This lower hull, one of two bolted end to end in a pool robot, carries a motor box, a filter lid and the roller forks in chlorinated water. With x from its inner end, y from the centre line and z from the pool floor, its ends at x 0 and 355.5 take M5 bolts at y ±88, z 42 and y ±122, z 110; the outer also passes a 30 mm nose at z 136 and belt-tension bolts at y ±45, z 72, sliding 2 up and 4 down; the hood (outside y ±158) lands at z 126, screwed at x 78.5 and 278.5, y ±119, and x 184.5, y ±132; the box's screws are at x 8.75 and 346.75, y ±66, z 100; M5 fork bolts enter a 49 degree slope at x 23.5 and 46.5, y ±145. The lid of a 302 x 202 opening, its bag hemmed with 3 mm cord, meets z 26 under quarter-turn latches at x 10.75 and 344.75; 102 mm rollers turn at y ±175, z 51, their foam sleeves parted from x 165.5 to 203.5; water must drain past a rubber flap on the front and one on the back, each held by M3 screws at x 127.75, 177.75 and 227.75, z 66; 4,000 a year.

The hull needs many seats in one piece and stands in sun and chlorine, so it is moulded in ASA with 3 mm walls. The lower walls stay within y 113, 11 mm clear of the rollers, then slope out at 49 degrees to meet the hood and give the forks a flat seat.

The end faces must lie flat on their neighbours. They are formed by slides and have no draft outside; the draft is inside, so the end walls thicken from 3 mm at the top to 4 at the floor. Hollow towers lead the screws for hood and box up from below, and a driver reaches them without opening the hull.

A rebate 3.4 mm deep round the hatch gives the bag's cord its room. Each latch gets a boss for a brass M5 insert, grooves that hold it open or shut, and a stop. Two windows of 48 x 16 mm in the front wall and two in the back drain the hull down to z 39; of the last 10 mm of water above its floor, 7 leave by the hatch when the lid is opened, and 3 stay behind the hatch's raised rim until the hull is tipped. The fork holes slant, so they are drilled in a jig.

CAD program (FreeCAD, mm):

```python
"""Tub. X starts 1.5 mm before the hull's inner end, so it reads 1.5 more than the brief's x; y and z are the brief's."""

import FreeCAD as App
import Part
from FreeCAD import Vector
from math import atan2, cos, degrees, radians, sin, tan

WALL = 3
DRAFT = 1
RIB_DRAFT = 0.6
WALL_FILLET = 1.5
RIB_FILLET = 1.2
CLEAR = {2.9: 3.2, 3: 3.4, 3.5: 3.9, 4: 4.5, 4.2: 4.6, 5: 5.5}
SKIRT_Y, RIM_Z = 158, 126
TOP_SCREWS = [(x, s * y) for x, y in ((80, 119), (186, 132), (280, 119)) for s in (1, -1)]  # a driver passes between tub and sleeves, or between two sleeves
MIDDLE_T = 3
TUB_X0, TUB_X1 = MIDDLE_T / 2, 357
TUB_MID = (TUB_X0 + TUB_X1) / 2
FLOOR_Z, KNEE, SHOULDER_Z = 26, (113, 72), 124
TUB_SLOPE = degrees(atan2(SHOULDER_Z - KNEE[1], SKIRT_Y - KNEE[0]))
LIP_T, LIP_H = 1.8, 4
HATCH, HATCH_R = (302, 202), 16
TOWER_BORE = 9
TUB_BOLTS = [(s * y, z) for y, z in ((88, 42), (122, 110)) for s in (1, -1)]
DRAIN_Z, DRAIN_W, DRAIN_H = 47, 48, 16
FORK_UP = 49
FORK_SCREWS = (25, 48)
DRIVE_Z = 136
CARRIER_BOLTS = [(45, 72), (-45, 72)]
CARRIER_TRAVEL = (2, 4)
BOX_Z = 100
BOX_FEET = [(TUB_MID + e * 169, s * 66) for e in (1, -1) for s in (1, -1)]
NOSE_D = 30
STRIP_PITCH = 50
FLAP_HINGE = 19
REBATE = 3.4
LATCH_X = 167
LATCH_W = 15.6
LATCH_TAIL = (11, 7)
LATCH_STOP = (2.6, 22, 7)
DETENT_H, DETENT_FLANK = 0.7, 40  # four ridges on the hub click into the tub, shut and open: 11 N at the finger
PIVOT = (7, 5, 7)
INSERT = (6, 8)


def slope(angle):
    return tan(radians(angle))


def mirrored(half):
    """A full outline from its right half."""
    return [*half, *((-x, y) for x, y in reversed(half) if x)]


def rounded(length, width, radius, at=(0, 0), z=0):
    """The outline of a rectangle at a height, with round corners if it has a radius."""
    x, y = length / 2 - radius, width / 2 - radius
    corners = [(at[0] + i * x, at[1] + j * y, z) for i, j in ((1, 1), (-1, 1), (-1, -1), (1, -1))]
    if not radius:
        return Part.makePolygon([Vector(*c) for c in corners + corners[:1]])
    arcs = [Part.makeCircle(radius, Vector(*c), Vector(0, 0, 1), 90 * i, 90 * i + 90) for i, c in enumerate(corners)]
    edges = []
    for arc, following in zip(arcs, arcs[1:] + arcs[:1]):
        edges += [arc, Part.makeLine(arc.valueAt(arc.LastParameter), following.valueAt(following.FirstParameter))]
    return Part.Wire(edges)


def drafted(plan, z0, z1, draft=DRAFT):
    """The rectangle at z0, narrowing toward z1."""
    length, width, radius, at = plan
    inset = abs(z1 - z0) * slope(draft)
    end = rounded(length - 2 * inset, width - 2 * inset, radius - inset if radius else 0, at, z1)
    return Part.makeLoft([rounded(length, width, radius, at, z0), end], True, True)


def pocket(plan, z0, z1, radius=RIB_FILLET):
    """A cored room, open at z0, with a fillet round its floor at z1."""
    room = drafted(plan, z0, z1)
    return room.makeFillet(radius, [e for e in room.Edges if abs(e.CenterOfMass.z - z1) < 0.001])


def post(d, top, foot):
    """A round of diameter d at its top that widens toward its foot."""
    return Part.makeCone(d / 2 + (top - foot) * slope(RIB_DRAFT), d / 2, top - foot, Vector(0, 0, foot))


def notches(shape):
    """The edges where two faces meet in a sharp inside corner."""
    found = []
    for edge in shape.Edges:
        faces = shape.ancestorsOfType(edge, Part.Face)
        if len(faces) != 2:
            continue
        middle = edge.valueAt((edge.FirstParameter + edge.LastParameter) / 2)
        a, b = [face.normalAt(*face.Surface.parameter(middle)) for face in faces]
        if a.getAngle(b) > radians(30) and shape.isInside(middle + (a - b) * 0.01, 1e-6, False):
            found.append(edge)
    return found


def bar(points, x0, x1):
    """A section of y and z, run along X."""
    corners = [Vector(x0, y, z) for y, z in points]
    return Part.Face(Part.makePolygon(corners + corners[:1])).extrude(Vector(x1 - x0, 0, 0))


def on_wall(x, end, up=0):
    """A place on the tub's lower wall, up from the middle of the drain, with Z pointing level out of it."""
    y = KNEE[0] - (KNEE[1] - DRAIN_Z) * slope(DRAFT) + up * sin(radians(DRAFT))
    z = DRAIN_Z + up * cos(radians(DRAFT))
    return App.Placement(Vector(x, end * y, z), App.Rotation(Vector(1, 0, 0), -90 * end))


ENDS = (1, -1)  # rear, front


def tub_section(inset, top=RIM_Z):
    """The tub's outline across its width, set in by a wall."""
    bend = inset * slope((90 - TUB_SLOPE) / 2)
    foot = KNEE[0] - (KNEE[1] - FLOOR_Z) * slope(DRAFT)
    edge = SKIRT_Y - inset * (WALL + 0.2 + LIP_T) / WALL
    edge_z = KNEE[1] + bend + (edge - KNEE[0] + inset) * slope(TUB_SLOPE)
    return mirrored([(foot - inset, FLOOR_Z + inset), (KNEE[0] - inset, KNEE[1] + bend), (edge, edge_z), (edge + (top - edge_z) * slope(DRAFT) * bool(inset), top)])


def end_wall(z):
    """The thickness of the tub's end walls at a height."""
    return WALL + (RIM_Z - z) * slope(RIB_DRAFT)


def tub_body(inset):
    body = bar(tub_section(inset, RIM_Z + (LIP_H + 1) * bool(inset)), TUB_X0, TUB_X1)
    lowest = KNEE[1] - 5 if inset else 0  # the foot of the cavity is rounded with its other inside corners
    bends = [e for e in body.Edges if e.BoundBox.XLength > 1 and lowest < e.CenterOfMass.z < KNEE[1] + 5]
    body = body.makeFillet(4.5 - inset, bends)
    if inset:
        low, high = FLOOR_Z, RIM_Z + 10
        corners = [
            Vector(TUB_X0 + end_wall(low), -200, low),
            Vector(TUB_X1 - end_wall(low), -200, low),
            Vector(TUB_X1 - end_wall(high), -200, high),
            Vector(TUB_X0 + end_wall(high), -200, high),
        ]
        body = body.common(Part.Face(Part.makePolygon(corners + corners[:1])).extrude(Vector(0, 400, 0)))
    towers = []
    for spots, top in ((TOP_SCREWS, RIM_Z), (BOX_FEET, BOX_Z)):
        for x, y in spots:
            towers.append(post(TOWER_BORE + 1.8 * inset, top - WALL + inset, FLOOR_Z - 1).translated(Vector(x, y, 0)))
    return body.cut(towers)


LATCHES = [
    App.Placement(Vector(TUB_MID, 0, 0), App.Rotation(Vector(0, 0, 1), turn)) * App.Placement(Vector(-LATCH_X, 0, FLOOR_Z), App.Rotation())
    for turn in (0, 180)
]
STRIP_SCREWS = [(k * STRIP_PITCH, FLAP_HINGE) for k in (-1, 0, 1)]


def carrier_slots():
    """The belt-tension bolts slide in these."""
    up, down = CARRIER_TRAVEL
    r = CLEAR[5] / 2
    slots = []
    for y, z in CARRIER_BOLTS:
        depth = end_wall(z + (up - down) / 2) + 0.2
        x, high, low = TUB_X1 - depth, z + up, z - down
        wire = Part.Wire([
            Part.Arc(Vector(x, y + r, high), Vector(x, y, high + r), Vector(x, y - r, high)).toShape(),
            Part.makeLine(Vector(x, y - r, high), Vector(x, y - r, low)),
            Part.Arc(Vector(x, y - r, low), Vector(x, y, low - r), Vector(x, y + r, low)).toShape(),
            Part.makeLine(Vector(x, y + r, low), Vector(x, y + r, high)),
        ])
        slots.append(Part.Face(wire).extrude(Vector(depth + 1, 0, 0)))
    return slots


def bolt_holes(end):
    """Through the tub's outer (1) or inner (-1) end wall."""
    holes = []
    for y, z in TUB_BOLTS:
        depth = end_wall(z) + 0.2
        x = TUB_X1 - depth if end > 0 else TUB_X0 - 1
        holes.append(Part.makeCylinder(CLEAR[5] / 2, depth + 1, Vector(x, y, z), Vector(1, 0, 0)))
    return holes + carrier_slots() if end > 0 else holes


def drain_holes(end):
    """Two windows and three screw holes in the tub's rear or front wall."""
    holes = []
    for side in ENDS:
        window = drafted((DRAIN_W, DRAIN_H, 4, (0, 0)), 1, -WALL - 0.3, 2)
        holes.append(window.transformed(on_wall(TUB_MID + side * (DRAIN_W / 2 + 3), end).toMatrix()))
    for x, up in STRIP_SCREWS:
        hole = Part.makeCylinder((CLEAR[3] + 0.2) / 2, WALL + 1.3, Vector(0, 0, -WALL - 0.3))
        holes.append(hole.transformed(on_wall(TUB_MID + x, end, up).toMatrix()))
    return holes


def hatch_plan(out):
    return HATCH[0] + 2 * out, HATCH[1] + 2 * out, HATCH_R + out, (TUB_MID, 0)


def detent(reach, play=0):
    """A cross of ridges on z = 0."""
    tip = 0.2 + play
    ridge = bar(mirrored([(tip + DETENT_H / slope(DETENT_FLANK), 0), (tip, DETENT_H)]), PIVOT[0] / 2 + 0.8 - 6 * play, reach)
    return [ridge.rotated(Vector(0, 0, 0), Vector(0, 0, 1), turn) for turn in (0, 90, 180, 270)]


drilled = True

lips = [drafted((TUB_X1 - TUB_X0, 5, 0, (TUB_MID, end * (SKIRT_Y - WALL - 0.2 - 2.5))), RIM_Z, RIM_Z + LIP_H) for end in ENDS]
part = tub_body(0).fuse(lips).cut(tub_body(WALL))
seats = (RIM_Z, RIM_Z - WALL, BOX_Z - WALL)  # of the shell's skirt and of the screws in the towers
part = part.makeFillet(WALL_FILLET, [e for e in notches(part) if all(abs(e.CenterOfMass.z - z) > 0.01 for z in seats)])

# the raised frame round the hatch, and its foot on the floor
part = part.fuse(pocket(hatch_plan(REBATE + 2.4), FLOOR_Z + 1, FLOOR_Z + REBATE + 2.6, 2))
frame_foot = [
    e for e in part.Edges
    if abs(e.CenterOfMass.z - FLOOR_Z - WALL) < 0.01
    and abs(e.CenterOfMass.x - TUB_MID) < HATCH[0] / 2 + REBATE + 2.6
    and abs(e.CenterOfMass.y) < HATCH[1] / 2 + REBATE + 2.6
]
part = part.makeFillet(0.9, frame_foot)
part = part.cut(pocket(hatch_plan(REBATE), FLOOR_Z, FLOOR_Z + REBATE))
part = part.cut(Part.Face(rounded(*hatch_plan(0), FLOOR_Z)).extrude(Vector(0, 0, REBATE + WALL)))
part = part.cut(bar(mirrored([(NOSE_D / 2 + 1, DRIVE_Z - NOSE_D / 2 - 2), (NOSE_D / 2 + 4, RIM_Z + 1)]), TUB_X1 - 6, TUB_X1 + 1))

holes = []
for spots, top in ((TOP_SCREWS, RIM_Z), (BOX_FEET, BOX_Z)):
    for x, y in spots:
        holes.append(Part.makeCylinder(CLEAR[4.2] / 2, WALL + 2, Vector(x, y, top - WALL - 1)))
for end in ENDS:
    holes += bolt_holes(end) + drain_holes(end)
part = part.cut(holes)

thick, long, high = LATCH_STOP  # the tail stops on its end when shut, the blade on its side when open
for latch in LATCHES:
    bosses = [
        post(INSERT[0] + 5, INSERT[1] + 4, 1),
        drafted((5, 2.4, 0, (-6, 0)), 1, INSERT[1] + 2),
        drafted((thick, long, 0, (-(LATCH_W + thick) / 2, (LATCH_TAIL[1] + long) / 2 - 0.1)), 0, -high, RIB_DRAFT),
    ]
    sinks = [Part.makeCylinder(INSERT[0] / 2, INSERT[1] + 1.5), *detent(LATCH_W / 2, 0.05)]
    part = part.fuse([boss.transformed(latch.toMatrix()) for boss in bosses])
    part = part.cut([sink.transformed(latch.toMatrix()) for sink in sinks])

if drilled:
    lean = radians(TUB_SLOPE)
    fork_holes = []
    for end in ENDS:
        out = Vector(0, end * sin(lean), -cos(lean))
        for x in FORK_SCREWS:
            spot = Vector(x, end * (KNEE[0] + FORK_UP * cos(lean)), KNEE[1] + FORK_UP * sin(lean))
            fork_holes.append(Part.makeCylinder(CLEAR[5] / 2, WALL + 2, spot - out * (WALL + 1), out))
    part = part.cut(fork_holes)

result = part
Part.show(result)
```
